When a drone's battery hatch is closed, the weather mast fixed to it must find its lower seat blind. Design the seat.

It stands on the battery tray, whose top is the datum, and is held by three M3 screws on a 19 mm circle at 0°, 135° and 225° from the nose. Packs on either side leave a gap of 40 mm and reach 64 mm high. A round connector, 10.8 mm across below and 14 mm above, sits in the seat with its shoulder 6 mm up.

The mast is 28 mm across with a nose tapering to 16 mm. A silicone ring, 31 mm outside when free, sits round it at 27 mm and must be lightly squeezed. A screw head, 5.5 mm across, stands out of the mast's front at 40 mm and must set its heading within 2°.

The hand may be 10 mm off. Side load at the ring: 70 N. Water must drain. 60 a year.

A funnel, a keyed slot and a screwed floor in one piece, 60 times a year: that suits nylon powder printing in PA12, which needs no tool or supports.

The funnel's mouth is 36 mm wide and stands 68 mm high, just above the packs. A 16 mm nose therefore enters from 10 mm aside. Outside it measures 38.4 mm, which fits the 40 mm gap.

Below, the bore is 29.8 mm. It squeezes the 31 mm ring and leaves the mast 0.9 mm of room all round, so it does not rub on the bore. The slot starts 23.6 mm wide at the top and narrows to 5.9 mm; with a 5.5 mm head the heading repeats to about ±0.7° while the ring holds the mast central. An offset of 0.3 mm to one side would use up the 2°, so this needs a test.

The wall is 1.6 mm. Just above the floor 70 N × 21 mm ÷ 1,180 mm³ gives 1.2 MPa, little for PA12. The floor is 6 mm thick, so the countersunk heads lie flush round the 11 mm connector hole. A 3.2 mm hole just above the floor drains and vents the bore.

The model, in CadQuery:

```python
"""Mast step. Its funnel stands above the packs. The slot takes the nose's screw, so the mast's front always faces forward"""

import math

import cadquery as cq

CLEAR_M3 = 3.4
SINK_M3 = 6.8
PIN_HOLE = 3.2
SIDES = (1, -1)
WALL = 1.4
BELLY = -38
PLATE, THICK_PLATE, BAY = 1.2, 4, 50
BACKING_Z = BELLY + WALL
DECK_Z = BACKING_Z + THICK_PLATE
DECK_TOP = DECK_Z + PLATE
TRAY_Z = DECK_TOP + BAY
TRAY_TOP = TRAY_Z + PLATE
STEP_D, STEP_H, STEP_FLOOR, STEP_PCD, STEP_HOLE = 33, 68, 6, 19, 11
STEP_BORE, FUNNEL_D, FUNNEL_H, STEP_SLOT, STEP_ANGLES = 29.8, 36, 12, 5.9, (0, 135, 225)
NOSE_L = 20
NOSE_SCREW_Z = 8
CONTACT_H = 6
NOSE_Z = TRAY_TOP + STEP_FLOOR + CONTACT_H  # the mast's tip stands on the connector's sprung contacts, so that the hatch can close fully
MAST_Z = NOSE_Z + NOSE_L


def turned_section(points):
    """Half the section of a turned piece, from diameters and heights."""
    return cq.Workplane("XZ").polyline([(d / 2, z) for d, z in points]).close()


def circle(r, angles):
    return [(r * math.cos(math.radians(a)), r * math.sin(math.radians(a))) for a in angles]


throat, slot_end = STEP_H - FUNNEL_H, MAST_Z + NOSE_SCREW_Z - TRAY_TOP - STEP_SLOT
step = turned_section([(FUNNEL_D, STEP_H), (STEP_BORE, throat), (STEP_BORE, STEP_FLOOR), (STEP_HOLE, STEP_FLOOR), (STEP_HOLE, 0), (STEP_D, 0),
                       (STEP_D, throat), (FUNNEL_D + 2.4, STEP_H)]).revolve(360, (0, 0, 0), (0, 1, 0))
slot = (
    cq.Workplane("YZ")
    .polyline([(side * w / 2, z) for side in SIDES for w, z in ((STEP_SLOT, slot_end), (STEP_SLOT, throat - 6), (4 * STEP_SLOT, STEP_H))[::side]])
    .close()
    .extrude(FUNNEL_D)
)
vent = cq.Workplane("YZ", origin=(-STEP_D / 2, 0, STEP_FLOOR + 2)).circle(PIN_HOLE / 2).extrude(3)
step = (
    step.cut(slot)
    .cut(vent)
    .copyWorkplane(cq.Workplane("XY", origin=(0, 0, STEP_FLOOR)))
    .pushPoints(circle(STEP_PCD / 2, STEP_ANGLES))
    .cskHole(CLEAR_M3, SINK_M3, 90)
)

result = step
```
